This member closes the front of the welded centre frame under a portable ball launcher and joins its two front legs. Measured from its middle, two 25 mm square rails butt against its rear face at 77.5 mm to either side, and the centre lines of two 25 mm square leg stubs meet its own at 94 mm, each pointing 19 degrees forward and 1.15 degrees down. Each leg can bring a bending moment of 84 N m; the frame lives outdoors, must stay light to carry, and 5,000 are needed a year.

The legs and rails are 25 mm square, so I use the same section and every joint closes face to face. With a 1.2 mm wall the section modulus is about 830 mm³, and 84,000 / 830 = 101 MPa, under half of mild steel's yield of 235.

The tube is sawn from stock and powder coated after the frame is welded. It is 188 mm long on its centre line. Each end is mitred by 9.5 degrees, half of the leg's splay, so that tube and stub show nearly equal faces to the weld. I put the whole downward slope into this piece as a second saw angle of 1.2 degrees; the stubs can then stay symmetric from top to bottom. On the rear face 6 mm remains between a rail and the mitre, which is room for the weld. It needs no holes.

CAD program (FreeCAD, mm):

```python
"""Front cross tube. x runs along it from one end, so its middle lies at x = 94; +z is its front and +y its underside."""

import math
import FreeCAD as App
import Part
from FreeCAD import Vector

TUBE = 25
TUBE_WALL = 1.2
TUBE_R = 2
FRAME_Z = 10  # from the floor to this tube's underside; the frame stands on a pad at each leg's outer end, and load draws its middle down by up to 7
PAD_T = 3
PAD_SIZE = (24, 16)
KINK_X = 94  # where the stubs leave the cross tubes
SPLAY = {"front": 19, "rear": 37}
STUB_L = {"front": 84, "rear": 100}
ARM_L = {"front": 264, "rear": 470}


def polar(radius, degrees):
    return radius * math.cos(math.radians(degrees)), radius * math.sin(math.radians(degrees))


def slope(degrees):
    return math.tan(math.radians(degrees))


def rounded_bar(x, length, size, radius):
    """Square bar along x, centred on the x axis, with its long edges rounded."""
    bar = Part.makeBox(length, size, size, Vector(x, -size / 2, -size / 2))
    long_edges = [e for e in bar.Edges if e.BoundBox.XLength > length / 2]
    return bar.makeFillet(radius, long_edges)


def square_tube(length, start=0.0, end=0.0, size=TUBE, wall=TUBE_WALL, lean=0.0):
    """Along x from 0; start and end are mitres about y, which lengthen the +z side at the end and shorten it at the start; lean shortens the +y side at both."""
    outer = rounded_bar(-size, length + 2 * size, size, TUBE_R)
    inner = rounded_bar(-size, length + 2 * size, size - 2 * wall, TUBE_R - wall)
    tube = outer.cut(inner)
    # each mitre is the flat base of a cylinder that takes away the waste beyond it
    start_waste = Part.makeCylinder(2 * size, 2 * size, Vector(0, 0, 0), Vector(-1, slope(lean), slope(start)))
    end_waste = Part.makeCylinder(2 * size, 2 * size, Vector(length, 0, 0), Vector(1, slope(lean), -slope(end)))
    return tube.cut(start_waste).cut(end_waste)


def droop(end):
    """Degrees by which the joint to a stub leans, so that the arm runs down to its pad on the floor."""
    along_, aside = polar(1, SPLAY[end] / 2)
    return math.degrees(math.asin((FRAME_Z - PAD_T) / ((STUB_L[end] + ARM_L[end]) * along_ + PAD_SIZE[1] / 2 * aside)))


def cross_tube_lean(end):
    return math.degrees(math.atan(slope(droop(end)) / math.cos(math.radians(SPLAY[end] / 2))))


end = "front"

result = square_tube(2 * KINK_X, SPLAY[end] / 2, -SPLAY[end] / 2, lean=cross_tube_lean(end))
Part.show(result)
```
